For a double-acting air gripper at 6 bar I need the piston with its rod, 120 a year. Count heights from the piston's lower stop.

The cylinder is 56 mm in bore and 14 mm high, and the stroke must be 8 mm. The rod passes upward through a 16 mm guide, from 14 to 20, with an O-ring in it at 17.

Two levers, one on each side, take the force from the rod. Their rounded noses are 8 mm thick with a 3 mm radius. With the piston down they sit at 23.5, and they must follow it both ways. As they swing, the nose centres stay 6.5 to 6.9 mm from the rod's axis. The jaws slide above, and nothing may rise past 40.5.

The pull is 1,350 N. An air port opens through the cylinder wall right at the top.

An 8 mm stroke in 14 mm of height leaves 6 mm for the piston. That is just enough for one O-ring groove, 2 mm wide. The top edge has a 0.8 mm chamfer, so air from the upper port can still get above the piston when it is fully up.

The levers pull and push in a ring groove turned in the rod. It is 6.08 mm wide for their 6 mm noses, so there is little lost motion, and being round it needs no clocking. Its neck is 6 mm: the nose tips come within 3.5 mm of the axis, which leaves 0.5 mm. The neck carries 1,350 / 28.3 = 48 MPa.

Piston and rod are one piece of 42CrMo4, turned in one chucking so that they are concentric. The groove is hardened against the sliding noses, and the rod is ground for its seal. At the top of its stroke the rod ends at 38.5.

The groove's lower edge has a 0.5 mm chamfer, polished. At assembly the rod goes up through its O-ring, and the ring closes into the groove by about 0.3 mm. A sharp edge could then cut it, and the air that grips would leak past the rod. The chamfer starts 0.2 mm inside the ring and lifts it back onto the rod; the noses still bear on at least 5.8 mm of their 8 mm there.

CAD program (CadQuery, mm):

```python
"""Piston. Its lower stop is at z = 5.5 here, so heights are 5.5 more than in the brief."""

import math
import cadquery as cq

BORE_D = 56
ROD_D = 16
ROD_NECK = 6
ROD_LEAD = 0.5  # polished chamfer below the neck: it lifts the rod's O-ring out of the groove at assembly
PISTON_Z = 5.5
PISTON_H = 6
GROOVE_W = 2
GROOVE_DEEP = 1.2
PIVOT_Z = 33
LEVER_IN = 21
LEVER_NOSES = (3, 3.5)
LEVER_SWING = 11


def sin(degrees):
    return math.sin(math.radians(degrees))


NOSE_Z = PIVOT_Z - LEVER_IN * sin(LEVER_SWING)


def grooved(r, z):
    """The stretch of a profile that holds an O-ring."""
    return [(r, z - GROOVE_W / 2), (BORE_D / 2 - GROOVE_DEEP, z - GROOVE_W / 2), (BORE_D / 2 - GROOVE_DEEP, z + GROOVE_W / 2), (r, z + GROOVE_W / 2)]


PISTON_SEAL_Z = PISTON_Z + PISTON_H / 2


def piston_profile():
    r, rod, top, half = BORE_D / 2 - 0.04, ROD_D / 2 - 0.02, PISTON_Z + PISTON_H, LEVER_NOSES[0] + 0.04
    return [(0, PISTON_Z), (r, PISTON_Z), *grooved(r, PISTON_SEAL_Z), (r, top - 0.8), (r - 0.8, top), (rod, top), (rod, NOSE_Z - half - ROD_LEAD), (rod - ROD_LEAD, NOSE_Z - half), (ROD_NECK / 2, NOSE_Z - half),
            (ROD_NECK / 2, NOSE_Z + half), (rod, NOSE_Z + half), (rod, NOSE_Z + half + 3.2), (rod - 0.8, NOSE_Z + half + 4), (0, NOSE_Z + half + 4)]


piston = cq.Workplane("XZ").polyline(piston_profile()).close().revolve(360, (0, 0, 0), (0, 1, 0))

result = piston
```
